A fitter frees a wire from a spring clamp by pressing this part with a 0.4 x 2.5 mm screwdriver, with up to 25 N. Take the point on the wire's axis 0.4 mm outside its mouth as datum, with distances along the wire and above it. The part slides parallel to the wire in a guide 3.8 mm wide, from 3.5 to 7.1 mm above. It must stop after 3.3 mm against a face 4.5 mm along (4.85 to 7.15 above), and return against a face 1.15 mm along that ends 3.45 above. Its far end bears on the spring's slanted leg at 12.3 along, 2.0 above. There, two walls 3.4 mm apart flank the wire, with their tops 1.6 above. The wire's funnel fills the space up to 3.05 above as far as 8.65 along. Three million a year are needed, for -40 to 60 °C near mains metal.

The push starts above the wire and ends almost on it, so the part is a stem with a block at the tool end and a nose that slopes down to the spring.

The block is 3.6 x 3.4 mm, 0.1 mm clear of its guide on each side. Glass-filled PBT suits this because it swells little in damp air. The block's inner face starts 3.3 mm from the housing's stop, which sets the stroke. A small step below it meets the return face.

From 8.9 mm along, the nose widens to 4.7 mm. It spans the 3.4 mm gap and rides on both walls, so it cannot dip into the wire's space.

A cross recess 0.7 mm deep at its centre keeps the screwdriver from slipping; its long slot is 2.6 x 0.8 mm. The mould parts in the middle plane, with a slide for the recess. Three million pieces justify many cavities.

CAD program (FreeCAD, mm):

```python
"""Pusher. X runs along the wire and Y up from it; the origin lies in the middle plane, 0.4 above the brief's datum."""

import FreeCAD as App
import Part
from FreeCAD import Vector

PUSHER_TIP = (12.3, 1.6)  # lies on the spring's leg
PUSHER = [(-1.85, 3.2), (0.2, 6.2), (0.55, 6.6), (1.2, 6.6), (1.2, 4.3), (7.2, 4.3), (9, 3.7), (12.05, 1.95), PUSHER_TIP, (12.1, 1.3), (10.15, 1.3), (8.75, 2.75),
          (1.2, 2.75), (1.2, 3.2)]
PUSHER_W = 3.6
NOSE_X = 8.9  # from here the pusher is as wide as the spring's loop, and rides on the walls of the wire's pocket
CROSS_AT, CROSS_L, CROSS_H, CROSS_W, CROSS_DEPTH = (-0.8, 4.75), 2.6, 2, 0.8, 0.7
LOOP_W = 4.7


def cross_recess():
    """The screwdriver's seat in a pusher, along its stroke."""
    x, y = CROSS_AT[0] + CROSS_DEPTH - 5, CROSS_AT[1]
    upright = Part.makeBox(5, CROSS_W, CROSS_L, Vector(x, y - CROSS_W / 2, -CROSS_L / 2))
    level = Part.makeBox(5, CROSS_H, CROSS_W, Vector(x, y - CROSS_H / 2, -CROSS_W / 2))
    return upright.fuse(level).removeSplitter()


def side(width):
    """The pusher's side view, extruded to a width about the middle plane."""
    points = [Vector(x, y, -width / 2) for x, y in PUSHER]
    return Part.Face(Part.makePolygon(points + points[:1])).extrude(Vector(0, 0, width))


nose = side(LOOP_W).common(Part.makeBox(10, 10, 10, Vector(NOSE_X, 0, -5)))
pusher = side(PUSHER_W).fuse(nose).removeSplitter()
pusher = pusher.cut(cross_recess()).removeSplitter()

result = pusher
Part.show(result)
```
